A regulator's 0.1 mm metal diaphragm is clamped by a bonnet that screws down over it. The turning bonnet must not drag or crease the foil, so a part is needed between them, 1,500 times a year.

Heights are from the clamping land on the body.

- Land: 40.0 to 40.8 mm in diameter. Outside it the body slopes down by 0.3 mm to a 44.0 mm cylinder. That ends 1.0 mm down, where an M48 × 1.5 thread begins.
- Foil: 44.0 mm across, to be centred on the body. Its convolution begins just inside the land and needs an open middle.
- Bonnet: bore of 46.5 mm and a flat face, which must come to rest 1.6 mm up, because the stop for the diaphragm's plate is measured from it.
- Tightening torque: 70 N m.
- Gas under the foil: 9 bar at most.
- No gas reaches this part. Indoor air, 0 to 52 °C.

The ring lets the bonnet slide on it instead of on the foil. Its top is greased and its underside stays dry, so it slips above and holds still below.

The torque gives roughly 70 N m / (0.2 × 48 mm) = 7.3 kN. On the land's 51 mm² that is about 140 MPa, while gas at 9 bar lifts with only 1.1 kN.

The thickness of 1.5 mm, with the foil's 0.1 mm, puts the bonnet's face at its height of 1.6 mm. A skirt with a 44.2 mm bore reaches down over foil and body and centres one on the other. It is 0.9 mm deep and ends 0.2 mm above the thread. The outside of 46 mm leaves the bonnet free to turn round it.

The bore is 39.4 mm, and its lower edge is rounded to 0.3 mm, so the flat begins exactly at the land and no sharp edge nicks the flexing foil. The ring is turned from 304 tube, with clamping face and skirt in one chucking.

The model, in build123d:

```python
"""Slip ring. Heights are from its clamping face, which lies on the foil, 0.1 above the body's land."""

from build123d import *

SLIP = 0.1
CHAMBER_D = 40
FOIL_D = 44
SLIP_RING_D, SLIP_RING_T, SLIP_RING_SKIRT = 46, 1.5, 0.9
CUT = Mode.SUBTRACT


def turned(*outline, mode=Mode.ADD, on=Plane.XY):
    """Revolves an outline of (diameter, height) about the plane's normal."""
    with BuildSketch(Plane(on.origin, on.x_dir, -on.y_dir)) as section:
        Polygon(*[(d / 2, z) for d, z in outline], align=None)
    revolve(section.sketch, Axis(on.origin, on.z_dir), mode=mode)


def rod(d, low, high, mode=Mode.ADD, on=Plane.XY):
    turned((0, low), (d, low), (d, high), (0, high), mode=mode, on=on)


def ring(d, bore, low, high, mode=Mode.ADD):
    turned((bore, low), (d, low), (d, high), (bore, high), mode=mode)


def rims(d, *heights):
    """The round edges of that diameter at those heights."""
    circles = edges().filter_by(GeomType.CIRCLE)
    return [e for e in circles if abs(2 * e.radius - d) < 1e-3 and any(abs(e.arc_center.Z - z) < 1e-3 for z in heights)]


# its skirt centres the foil on the body; the bonnet turns on its greased top, and its dry underside stays put
edge = 0.3
with BuildPart() as p:
    ring(SLIP_RING_D, CHAMBER_D - 2 * edge, -SLIP_RING_SKIRT, SLIP_RING_T)
    rod(FOIL_D + 2 * SLIP, -SLIP_RING_SKIRT, 0, CUT)
    fillet(rims(CHAMBER_D - 2 * edge, 0), edge)

result = p.part
```
